A wheel for opening and shutting a vacuum valve by hand, about 20 turns each way. It has to turn freely, also by a revolving handle.

It is built around two knurled steel inserts. The hub insert, Ø18 x 21 mm, sits on the axis and takes the keyed shaft; its lower face is the datum. The handle insert, Ø14 x 12 mm with a 1.5 mm chamfer below, sits off centre under the handle's Ø15.5 foot. An M4 screw with a Ø7 head enters it from underneath.

The drive's cap, Ø56, ends 3.5 mm below the datum.

Shutting takes 1.5 N m, with no more than 60 N at the handle. Rough users apply 10 N m. During a bake the shaft may reach 125 °C. We need 600 a year, at low cost.

Phenolic stands the shaft's heat and conducts little of it to the hand. It is compression moulded around both inserts, so the wheel needs no machined fits.

The handle sits 34 mm off the axis, which makes 1.5 N m a push of 1,500 / 34 = 44 N. The rim is Ø100 outside and Ø83 inside for a full grip. Its underside lies 21 mm above the datum, 24.5 mm higher than the cap's top, so fingers close round it freely.

Two spokes, 30 mm wide at the rim's height, are enough, and one of them carries the handle's Ø24 boss. That leaves 5 mm of phenolic round the insert; the Ø26 hub leaves 4 mm round its own. 10 N m through the handle alone is 294 N on one spoke, which needs a test.

Rim and spokes have 1.5° of draft. The screw's access hole tapers from about Ø7.8 at the spoke's underside to Ø7.6 at the insert and passes the Ø7 head.

CAD program (CadQuery, mm):

```python
"""Handwheel."""

from math import radians, tan
import cadquery as cq

HUB_D, HUB_H = 26, 21
INSERT_D = 18
WHEEL_D, RIM_IN, RIM_LOW, RIM_TOP = 100, 83, 21, 37
RIM_ROUND, RIM_EDGE, DRAFT = 3, 1.5, 1.5
PARTING = RIM_TOP - RIM_EDGE
SPOKE_W, DISH_LOW, DISH_HIGH, BLEND = 30, 11, 26.5, 5
CRANK, BOSS_D, SCREW_SEAT = 34, 24, 25
CUP_D, CUP_H, CUP_EDGE = 14, RIM_TOP - SCREW_SEAT, 1.5  # the handle's insert

lean = (PARTING - RIM_LOW) * tan(radians(DRAFT))
outer, inner = WHEEL_D / 2, RIM_IN / 2

# the hub, and the dish that the two spokes are cut from
dish = (
    cq.Sketch()
    .polygon([(0, 0), (HUB_D / 2, 0), (HUB_D / 2 + 0.3, DISH_LOW), (inner + 4, DISH_HIGH), (inner + 4, PARTING),
              (inner, PARTING), (HUB_D / 2, HUB_H), (0, HUB_H), (0, 0)])
    .vertices(cq.selectors.NearestToPointSelector((HUB_D / 2 + 0.3, DISH_LOW, 0)))
    .fillet(BLEND)
    .reset()
)
spoke_low = SPOKE_W / 2 - RIM_TOP * tan(radians(DRAFT))
spokes = (
    cq.Workplane("XZ")
    .polyline([(-spoke_low, 0), (spoke_low, 0), (SPOKE_W / 2, RIM_TOP), (-SPOKE_W / 2, RIM_TOP)])
    .close()
    .extrude(WHEEL_D, both=True)
)
rim = (
    cq.Sketch()
    .polygon([(inner + lean, RIM_LOW), (outer - lean, RIM_LOW), (outer, PARTING), (outer, RIM_TOP),
              (inner, RIM_TOP), (inner, PARTING), (inner + lean, RIM_LOW)])
    .vertices("<Y")
    .fillet(RIM_ROUND)
    .reset()
    .vertices(">Y")
    .fillet(RIM_EDGE - 0.1)
    .reset()
)
boss = cq.Solid.makeCone(BOSS_D / 2 + 0.5, BOSS_D / 2, RIM_TOP - SCREW_SEAT, cq.Vector(0, -CRANK, SCREW_SEAT))
cup = (
    cq.Workplane("XY", origin=(0, -CRANK, RIM_TOP))
    .circle(CUP_D / 2)
    .extrude(-CUP_H)  # knurled
    .faces("<Z")
    .edges()
    .chamfer(CUP_EDGE)
)
screw_hole = cq.Solid.makeCone(4.4, 3.8, SCREW_SEAT, cq.Vector(0, -CRANK, 0))

result = (
    cq.Workplane("XZ")
    .placeSketch(dish)
    .revolve(360, (0, 0, 0), (0, 1, 0))
    .intersect(spokes)
    .union(cq.Workplane("XZ").placeSketch(rim).revolve(360, (0, 0, 0), (0, 1, 0)))
    .union(cq.Workplane(obj=boss))
    .cut(cup)
    .cut(cq.Workplane(obj=screw_hole))
    .cut(cq.Workplane("XY").circle(INSERT_D / 2).extrude(RIM_TOP))
)
```
